Design the pinion shaft that carries torque from a worm gearbox to the 154-tooth, module 3 sector of a tilting welding table; the axes are 247.5 mm apart and the sector needs up to 1,050 N m, while the gearbox wants a ratio above 15. Measured from the face of the gearbox's hub, which has a 25 mm bore 92 mm long, an 8 × 7 × 70 key at its middle and an M10 clamping screw at its far end, a loose bearing sleeve of 25 mm bore fills the first 42 mm, a needle bearing is centred on it at 33 mm, the machine's side plate ends at 41 mm, and the sector lies from 43 to 67 mm. The teeth run open in grinding dust, slowly and both ways, and 300 shafts are needed a year.

The centres leave 247.5 − 231 = 16.5 mm for the pinion. Eleven plain teeth would fit, but they give only 14:1 and would be undercut. Ten teeth shifted by +0.5 module give 15.4:1 with full roots. Their tips are cut back 0.3 mm, since the shift makes them narrow.

Each of these teeth works far more often than one on the sector, under 1,050 / 0.231 = 4.5 kN. The shaft is therefore turned from 16MnCr5, hobbed and case hardened: hard flanks over a tough core.

The stem is 25 mm throughout, just under the 25.5 mm root circle, so the hob runs out over it. A bearing seat turned in one piece would stand in its way, hence the separate sleeve.

The sector pulls 22 mm beyond the bearing's middle with 4.8 kN: 4,800 × 22 / 1,530 = 69 MPa in the stem. The teeth are 28 mm wide, cover the sector on both sides and start 1 mm clear of the side plate. The stem ends 2 mm inside the hub, so the end screw clamps hub and sleeve against the teeth.

The model, in CadQuery:

```python
"""Tilt pinion."""

import math
import cadquery as cq

UPRIGHT_IN = 240
MODULE, BACKLASH = 3, 0.15
TILT_PINION_TEETH, PINION_SHIFT, TILT_PINION_TOPPING = 10, 0.5, 0.1  # in modules; the tips are cut back to keep their land
TILT_PINION_W = 28
TILT_PINION_GAP = 1  # between its teeth and the upright
WORM_HUB_L = 92
WORM_BORE = 25
STEM_D, STEM_L = WORM_BORE - 0.02, WORM_HUB_L - 2  # of the pinion
SHAFT_KEY_L, SHAFT_KEY_W, SHAFT_KEY_DEPTH, SHAFT_THREAD_L = 70, 8, 4, 28
TILT_WORM_X = 327
SLEEVE_L = TILT_WORM_X - WORM_HUB_L / 2 - UPRIGHT_IN + TILT_PINION_GAP


def polar(r, angle):
    return r * math.cos(math.radians(angle)), r * math.sin(math.radians(angle))


def toothed(z, teeth, shift=0.0, topping=0.0):
    """A 20 degree involute wheel with a gap on +x; shift and topping are in modules."""
    pitch, thinning = MODULE * teeth / 2, BACKLASH / 2 - shift * MODULE * math.tan(math.radians(20))
    base = pitch * math.cos(math.radians(20))
    root = pitch + (shift - 1.25) * MODULE
    tip = pitch + (shift + 1 - topping) * MODULE
    blend = 0.38 * MODULE

    def involute(r):
        pressure = math.acos(min(base / r, 1))
        return math.degrees(math.tan(pressure) - pressure)

    def half_gap(r):
        return 90 / teeth + math.degrees(thinning / pitch) + involute(r) - involute(pitch)

    def trochoid(normal):
        """Where the hob's rounded tip cuts, by the angle of its normal."""
        sunk, (across, down) = pitch - root - blend, polar(1, normal)
        flat = math.pi * MODULE / 4 + thinning - sunk * math.tan(math.radians(20)) - blend / math.cos(math.radians(20))
        x, y = (sunk / down + blend) * across, pitch - sunk - blend * down
        return math.hypot(x, y), math.degrees(math.atan2(x, y) - (sunk * across / down - flat) / pitch)

    start = trochoid(20)
    arcs = [[trochoid(n) for n in normals] for normals in [(90, 65, 40), (40, 27, 20)]]
    arcs.append([start] + [(r, half_gap(r)) for r in (0.6 * start[0] + 0.4 * tip, tip)])
    step = 360 / teeth
    root_angle = arcs[0][0][1]

    wheel = cq.Workplane("XY", origin=(0, 0, z)).moveTo(*polar(root, -root_angle))
    for k in range(teeth):
        gap = k * step
        wheel = wheel.threePointArc(polar(root, gap), polar(root, gap + root_angle))
        for _, (rm, am), (re, ae) in arcs:
            wheel = wheel.threePointArc(polar(rm, gap + am), polar(re, gap + ae))
        following = gap + step
        wheel = wheel.threePointArc(polar(tip, gap + step / 2), polar(tip, following - half_gap(tip)))
        for (rs, a), (rm, am), _ in reversed(arcs):
            wheel = wheel.threePointArc(polar(rm, following - am), polar(rs, following - a))
    return wheel.close()


keyseat = (
    cq.Workplane("YZ", origin=(WORM_BORE / 2 - SHAFT_KEY_DEPTH, 0, -WORM_HUB_L / 2))
    .slot2D(SHAFT_KEY_L, SHAFT_KEY_W, 90)
    .extrude(5)
)  # DIN 6885 8 x 7

shaft = (
    cq.Workplane("XY", origin=(0, 0, -STEM_L))
    .circle(STEM_D / 2)
    .extrude(STEM_L + SLEEVE_L)
    .faces("<Z")
    .edges()
    .chamfer(1)
    .faces("<Z")
    .workplane()
    .hole(10, SHAFT_THREAD_L)
    .cut(keyseat)
)

pinion = toothed(SLEEVE_L, TILT_PINION_TEETH, PINION_SHIFT, TILT_PINION_TOPPING).extrude(TILT_PINION_W)

result = shaft.union(pinion)
```
